In the chin of a foam drone, a small camera looks forward and 25° down through an opening, and this part frames the lens, carries the camera and finishes the opening against sun, grass and light knocks on landing. With the datum at the front end of the lens barrel, on the line of sight and about level with the nose's skin, the opening is 28.5 mm wide and 15.5 mm high with 2.5 mm corners, and runs back 14 mm square to the view; the nose's curved surface is supplied as data. The barrel is 8 mm across, the front of the 25 × 25 × 1 mm camera board lies 22 mm behind the datum with a lens holder 12 × 11 mm and 6 mm deep on it, and its two 2.4 mm holes for 2.2 × 6.5 mm tapping screws sit 10.3 mm to either side; 10,000 a year.

The part shows on the nose and stays in the sun, so it is injection-moulded ASA. It is a shallow cup with its open side to the rear.

- **Face.** It follows the nose's curve and stands 1.2 mm proud, so that it takes knocks before the foam's cut edge and the lens do. It is 1.6 mm thick along the line of sight.
- **Rim.** The side walls are 1.4 mm thick and end 13 mm back. At 28.3 × 15.3 mm there they leave 0.1 mm a side for glue, and they narrow forward by 0.8° of draft.
- **Lens hole.** It is about 8.6 mm across at the barrel's end, to keep its edge out of the picture, and widens forward by 1.4° a side so that the mould's pin draws.
- **Camera posts.** Two bosses run back to 22 mm, 9 mm beyond the rim, because the board is taller than the opening and must sit behind it. Webs tie them to the side walls. Their 1.75 mm pilot holes are 8 mm deep for the 5.5 mm of screw behind a 1 mm board. Left solid ahead of these holes, for 12 mm and up to 4.9 mm thick behind the 1.6 mm face, the bosses would leave sink marks where the part shows. So each is also cored from the front, by a blind round recess that is 3 mm across at the face and narrows to 2.6 mm at its end, 12 mm behind the datum. This leaves a boss wall of just under 1 mm, about 60% of the face's thickness, and a 2 mm floor ahead of the pilot hole; the recesses show, one on either side of the lens. Toward the side wall 2.2 to 2.5 mm remains, so the first mouldings must be checked for sink at the face's two ends. Deeper pilot holes would keep the face whole but not cure it: their 1.75 mm pins would have to be 20 mm long and would bend, and the 1.5 mm boss wall they leave would still mark the face.

CAD program (CadQuery, mm):

```python
"""Camera surround. z along the line of sight; its face follows the chin."""

import math
import cadquery as cq

EDGE = 3.3  # trailing edges are blunt so that the foam fills them
RIBS = [
    ((0, -1, 36), (0, 325, 36), 0, 1, (69, 0.6, 1.8, 0.58), (36, 0.37, 3.2, 0.55)),
    ((18, 2, 36), (18, 328, 36), 0, 1, (66, 0.61, 1.85, 0.6), (34, 0.36, 3.1, 0.58)),
    ((34, 14, 36), (34, 338, 36), 0, 1, (59, 0.58, 1.9, 0.75), (30, 0.34, 2.9, 0.7)),
    ((48, 32, 36), (48, 352, 36), 0, 1, (47, 0.52, 1.95, 1.25), (25, 0.31, 2.8, 1)),
    ((64, 53, 36), (64, 375, 36), 0, 1, (33, 0.43, 2, 1.65), (19, 0.3, 2.5, 1.3)),
    ((84, 72, 36), (84, 405, 36), 0, 1.05, (25, 0.34, 2, 1.7), (14, 0.28, 2.2, 1.7)),
    ((112, 94, 36), (112, 422, 34), 0, 1.15, (23, 0.3, 2, 1.7), (12, 0.27, 2, 2)),
    ((170, 135, 39), (170, 438, 34), 0, 1.18, (21, 0.29, 2, 1.6), (11, 0.27, 2, 2)),
    ((230, 177, 42), (230, 455, 37), 0, 1.1, (19, 0.29, 2, 1.5), (10, 0.27, 2, 2)),
    ((370, 274, 51), (370, 493, 48), 0, 1, (14, 0.29, 2, 1.5), (8, 0.27, 2, 2)),
    ((496, 362, 58), (504, 529, 59), 3, 1, (10, 0.29, 2, 1.5), (6, 0.27, 2, 2)),
    ((512, 375, 62), (530, 538, 61), 25, 1, (9, 0.29, 2, 1.5), (6, 0.27, 2, 1.8)),
    ((525, 394, 75), (545, 543, 76), 55, 1, (7, 0.29, 2, 1.5), (5, 0.27, 2, 1.6)),
    ((536, 423, 99), (556, 557, 104), 68, 1, (7, 0.32, 2, 1.2), (3.5, 0.27, 2, 1.4)),
    ((549, 472, 151), (576, 590, 154), 68, 1, (10, 0.5, 2, 0.8), (2.5, 0.27, 2, 1.4))]
BODY_HALF = 112
CAMERA_AT, CAMERA_TILT, BEZEL_W, BEZEL_H, BEZEL_DEPTH, BEZEL_WALL, BEZEL_PROUD = (0, 2, 22), 25, 28, 15, 13, 1.4, 1.2
LENS_D = 8
CAMERA_DEPTH = 22
CAMERA_SCREWS = 10.3
BOSS_D = 4.6
PILOT_D = 1.75


def sin(degrees):
    return math.sin(math.radians(degrees))


def cos(degrees):
    return math.cos(math.radians(degrees))


CAMERA = cq.Plane(CAMERA_AT, (1, 0, 0), (0, -cos(CAMERA_TILT), -sin(CAMERA_TILT)))  # z along the line of sight


def steps(first, last, count):
    return [first + (last - first) * k / (count - 1) for k in range(count)]


def eased(rows, at):
    """A function that runs smoothly through rows of numbers, given at the places "at", and never overshoots them."""
    rates = [[(v - u) / (q - p) for u, v in zip(a, b)] for a, b, p, q in zip(rows, rows[1:], at, at[1:])]
    slopes = [rates[0], *([2 * p * q / (p + q) if p * q > 0 else 0 for p, q in zip(a, b)] for a, b in zip(rates, rates[1:])), rates[-1]]

    def row(s):
        k = min(max(sum(p <= s for p in at) - 1, 0), len(at) - 2)
        h = at[k + 1] - at[k]
        t = (s - at[k]) / h
        return [(1 + 2 * t) * (1 - t) ** 2 * a + t * (1 - t) ** 2 * h * p + t * t * (3 - 2 * t) * b + t * t * (t - 1) * h * q
                for a, b, p, q in zip(rows[k], rows[k + 1], slopes[k], slopes[k + 1])]
    return row


RIB_ROWS = [(*nose, *tail, lean, run, *top, *bottom) for nose, tail, lean, run, top, bottom in RIBS]
RIB_AT = [0]
for a, b in zip(RIB_ROWS, RIB_ROWS[1:]):
    RIB_AT.append(RIB_AT[-1] + math.hypot(b[0] + b[3] - a[0] - a[3], b[2] + b[5] - a[2] - a[5]) / 2)
rib_row = eased([(-RIB_ROWS[1][0], *RIB_ROWS[1][1:3], -RIB_ROWS[1][3], *RIB_ROWS[1][4:]), *RIB_ROWS], [-RIB_AT[1], *RIB_AT])
CHORD_SPOTS = [(1 - cos(t)) / (1 - cos(126)) for t in steps(0, 126, 15)]  # close together at the leading edge


def rise(u, height, crest, front, back):
    """How far the skin stands off the chord line at the fraction u of the chord."""
    swell = (1 - (1 - u / crest) ** 2) ** (1 / front) if u < crest else (1 - min((u - crest) / (1 - crest), 1) ** 2) ** back
    return EDGE / 2 * math.sqrt(1 - max(1 - 4 * u, 0) ** 2) + (height - EDGE / 2) * swell


def rib(s):
    """The aerofoil at the distance s from the centre line."""
    row = rib_row(abs(s))
    nose, tail = (cq.Vector(math.copysign(p[0], s), p[1], p[2]) for p in (row[:3], row[3:6]))
    up, spots = cq.Vector(-sin(row[6]), 0, cos(row[6])), [row[7] * u for u in CHORD_SPOTS]
    points = [nose + (tail - nose) * u + up * rise(u, *row[8:12]) for u in spots[:0:-1]] + [nose + (tail - nose) * u - up * rise(u, *row[12:]) for u in spots]
    return cq.Wire.assembleEdges([cq.Edge.makeSpline(points, parameters=list(range(len(points)))), cq.Edge.makeLine(points[-1], points[0])])


# The centre body, blended into both wing roots.
hump = cq.Solid.makeLoft([rib(s) for s in steps(-BODY_HALF, BODY_HALF, 29)])


def chin(depth):
    """The body's skin as the camera sees it, moved back by depth."""
    return CAMERA.toLocalCoords(hump).translate(cq.Vector(0, 0, -depth))


def bezel_column(wall):
    outline = cq.Sketch().rect(BEZEL_W + 0.3 - 2 * wall, BEZEL_H + 0.3 - 2 * wall).vertices().fillet(2.4 - wall)
    return cq.Workplane("XY", origin=(0, 0, -BEZEL_DEPTH)).placeSketch(outline).extrude(8 + BEZEL_DEPTH, taper=0.8)


def screw_cones(r0, r1, height, z):
    """An upright cone at each of the camera's screws."""
    right = cq.Workplane(obj=cq.Solid.makeCone(r0, r1, height, cq.Vector(CAMERA_SCREWS, 0, z)))
    return right.union(right.rotate((0, 0, 0), (0, 0, 1), 180))


bezel_blank = bezel_column(0).intersect(chin(-BEZEL_PROUD))

bezel_bosses = screw_cones(BOSS_D / 2 - 0.2, BOSS_D / 2 + 0.2, CAMERA_DEPTH + 3, -CAMERA_DEPTH)

bezel_pilots = (
    cq.Workplane("XY", origin=(0, 0, -CAMERA_DEPTH - 1))
    .pushPoints([(CAMERA_SCREWS, 0), (-CAMERA_SCREWS, 0)])
    .circle(PILOT_D / 2)
    .extrude(9)
)

# Blind recesses from the front, 3 across at the face, so that the bosses don't sink it. They end 2 ahead of the pilot holes.
bezel_cores = screw_cones(1.3, 1.55, 15, 10 - CAMERA_DEPTH)

# webs to the wall
webs = (
    cq.Workplane("XY", origin=(0, 0, -BEZEL_DEPTH))
    .pushPoints([(CAMERA_SCREWS + 2.5, 0), (-CAMERA_SCREWS - 2.5, 0)])
    .rect(5, BOSS_D - 0.9)
    .extrude(8 + BEZEL_DEPTH, taper=-0.6)
)

bezel_room = (
    bezel_column(BEZEL_WALL)
    .translate((0, 0, -1))
    .intersect(chin(BEZEL_WALL + 0.2 - BEZEL_PROUD))
    .cut(bezel_bosses)
    .cut(webs)
)

lens_hole = cq.Workplane(obj=cq.Solid.makeCone(LENS_D / 2 + 0.15, LENS_D / 2 + 0.5, 14, cq.Vector(0, 0, -7)))

behind = cq.Workplane("XY", origin=(0, 0, -CAMERA_DEPTH)).box(40, 40, CAMERA_DEPTH - BEZEL_DEPTH, centered=(True, True, False))

surround = (
    bezel_blank
    .cut(bezel_room)
    .union(bezel_bosses.intersect(behind))
    .cut(lens_hole)
    .cut(bezel_pilots)
    .cut(bezel_cores)
)

result = surround
```
